A mapping camera has to ride on rubber in a drone's belly, and this piece joins the two. Take the lens axis as the datum.

Below are four rubber mounts, 15 round, with M4 studs 10 long pointing up at x ±55, y ±75. Above sits the camera, 100 x 74, with four M3 threads in its base at x ±42, y ±28. Its lens is 62 in diameter and points down through the piece.

Customers may fit other payloads of up to 4 kg instead, and 3 g is the worst case: 118 N. The whole mount goes in and out through an opening of 220 x 260. It is outdoor equipment, -20 to +40 C.

The studs leave 8 above a 2 mm sheet, enough for a lock nut, so I start from 2 mm 6061-T6 and check that it is strong enough.

With 59 N on each pair of mounts and the camera's screws 47 inboard, the bending moment is 2.8 N m. The weakest section is across the lens hole, where 64 of the width is left: 64 x 2² / 6 = 43 mm3, so 65 MPa. That is well below yield for this alloy.

The plate is 130 x 170, which leaves 10 round the stud centres, with corners of 10. The lens hole is 66, 2 clear all round. Two windows of 76 x 28 lie between camera and mounts, where 54 of width is enough for the smaller moment.

It is cut by laser, deburred and anodised. All holes are plain, so another payload needs only another cut file.

CAD program (CadQuery, mm):

```python
"""Payload plate."""

import cadquery as cq

SIDES = (-1, 1)  # left, right
CLEAR = {3: 3.4, 4: 4.5}  # ISO 273, medium
DAMPER_AT = (55, 75)
PLATE_T = 2
LENS_D = 62
CAMERA_HOLES = (84, 56)


def corners(width, length):
    return [(i * width / 2, j * length / 2) for i in SIDES for j in SIDES]


def rounded(width, length, radius, centres=((0, 0),)):
    """Flat pieces of the plate's thickness, with round corners."""
    return (
        cq.Workplane("XY")
        .pushPoints(centres)
        .box(width, length, PLATE_T, centered=(True, True, False))
        .edges("|Z")
        .fillet(radius)
    )


w, l = 2 * DAMPER_AT[0], 2 * DAMPER_AT[1]
windows = rounded(76, 73 - 45, 8, [(0, s * (45 + 73) / 2) for s in SIDES])

result = (
    rounded(w + 20, l + 20, 10)
    .faces(">Z")
    .workplane(origin=(0, 0, PLATE_T))
    .pushPoints(corners(w, l))
    .hole(CLEAR[4])
    .pushPoints(corners(*CAMERA_HOLES))
    .hole(CLEAR[3])
    .pushPoints([(0, 0)])
    .hole(LENS_D + 4)
    .cut(windows)
)
```
